A pool cleaner's drives are lowered into its hull from above, so each side wall has a notch that is open at the top. The opening left over the drive's round nose must be closed. The hull is under suction, and dirty water must not slip in past the filter.

Heights are from the nose's axis, depths from the robot's mid-plane.
- Wall: 3.5 mm thick, outer face at 141.7 to 142.5 mm.
- Notch: 31 mm wide at the axis, 33 mm wide at a height of 43.6 mm; its round foot reaches 15 mm below the axis.
- The upper shell comes down on the wall's top edge, at 41.6 mm.
- Nose: 28.1 mm in diameter where it passes the wall.
- Screw heads reach out to 136 mm; a carrier plate starts at 145 mm.
- Suction: up to 7.5 kPa, inward.
- Fitted from above without screws, in chlorinated water.
- The same piece serves both sides: 60,000 a year.

The door only has to fill a hole and stay there, so it slides down the notch like a sash and the upper shell traps it. It ends at 41.4 mm, 0.2 mm under the shell.

Each side edge is a channel 4.5 mm wide that straddles the 3.5 mm wall, with lips that lap it by about 2.5 mm. Suction on some 1,000 mm² gives 0.0075 × 1,000 = 7.5 N, and pulls the outer lips against the wall, which tightens the joint.

The lower edge is an arc of 28.4 mm, widening inward, just clear of the nose. From inboard the door is hollowed out, which leaves a 2 mm outer plate and 2 mm edges that cool evenly.

The door ends 5 mm above the axis, and does not close the notch below that. There the notch stands clear of the nose by 1 mm at the bottom and by up to 2.4 mm at the door's lower ends, some 80 mm² in all, through which dirty water would slip in past the filter. No door that comes from above can reach under the nose, so the hull's designer is asked to line the notch's edge with soft closed-cell EPDM foam, which stands chlorinated water: a strip 3 mm thick, 3.5 mm wide and 58 mm long on each side, stuck round the foot and up to the door's lower ends. The nose squeezes it to 1 mm at the bottom and to 2.4 mm at its ends; wetted, it lets the nose slide past. The hull doesn't have this lining yet, and needs it before the robot is made; until then the gap stays open.

It is injection moulded in ASA. The channels are undercuts to the mould's pull, so a slide on each side forms them. The shape is symmetric, so one mould serves left and right.

The model, in CadQuery:

```python
"""Gear door, in its place on the right side. x is the depth from the mid-plane, z the height over the pool's floor; the nose's axis lies at y = 38.6, z = 78.4."""

import math
import cadquery as cq

SKIN = 3.5  # wall of chassis, body and deck
DRAFT = 1
SLIGHT = 0.7  # draft of bores, ribs and long cores
BAND = 3
CLEAT = 2.5
FRONT_R = 64
FRONT_AXIS = (0, FRONT_R + BAND / 2 + CLEAT)
MODULE = 2.5
RING_TEETH, PINION_TEETH = 44, 12
MESH = MODULE * (RING_TEETH - PINION_TEETH) / 2
PINION_ANGLE = 15
PINION_AXIS = (MESH * math.cos(math.radians(PINION_ANGLE)), FRONT_AXIS[1] + MESH * math.sin(math.radians(PINION_ANGLE)))
WAIST_Z = 120
DOOR_X, DOOR_HALF = 140.3, SKIN / 2 + 0.5  # groove of the gear door
NOSE_D = 28
SIDES = (1, -1)


def tan(degrees):
    return math.tan(math.radians(degrees))


def nose_slot(inset=0):
    """The notch in the chassis' side that the drive cap is lowered into, moved inward by inset; its round bottom lies below the door."""
    y, z = PINION_AXIS
    r = NOSE_D / 2 + 1
    lean = 1.5 / (WAIST_Z + 2 - (z - r))
    low, high = z - r + inset, WAIST_Z + 2 - inset
    a, b = (r + lean * (h - (z - r)) - inset * math.hypot(1, lean) for h in (low, high))
    return [(y - a, low), (y + a, low), (y + b, high), (y - b, high)]


def pad(start, end, inset):
    """The notch's outline extruded along x from start to end."""
    return cq.Workplane("YZ", origin=(start, 0, 0)).polyline(nose_slot(inset)).close().extrude(end - start)


y, z = PINION_AXIS
x, half = DOOR_X, DOOR_HALF

door = pad(x - half - 0.1, x + half + 0.1, 0.2)
for way in SIDES:
    door = door.union(pad(x + way * half, x + way * (half + 1.5), -2.5))

# below this, the gap round the nose needs foam on the notch's edge
door = door.intersect(
    cq.Workplane("XY").box(20, 80, WAIST_Z - 0.2 - (z + 5), centered=False).translate((130, 0, z + 5))
)

bore_r = NOSE_D / 2 + 0.2
bore = (
    cq.Workplane("XY", origin=(0, y, z))
    .polyline([(146, 0), (146, bore_r), (130, bore_r + 16 * tan(SLIGHT)), (130, 0)])
    .close()
    .revolve(360, (0, 0, 0), (1, 0, 0))
)

depth = x + half - 0.5 - 130
pocket = (
    cq.Workplane("YZ", origin=(130, 0, 0))
    .polyline(nose_slot(2))
    .close()
    .workplane(offset=depth)
    .polyline(nose_slot(2 + depth * tan(DRAFT)))
    .close()
    .loft(ruled=True)
)

result = door.cut(bore).cut(pocket)
```
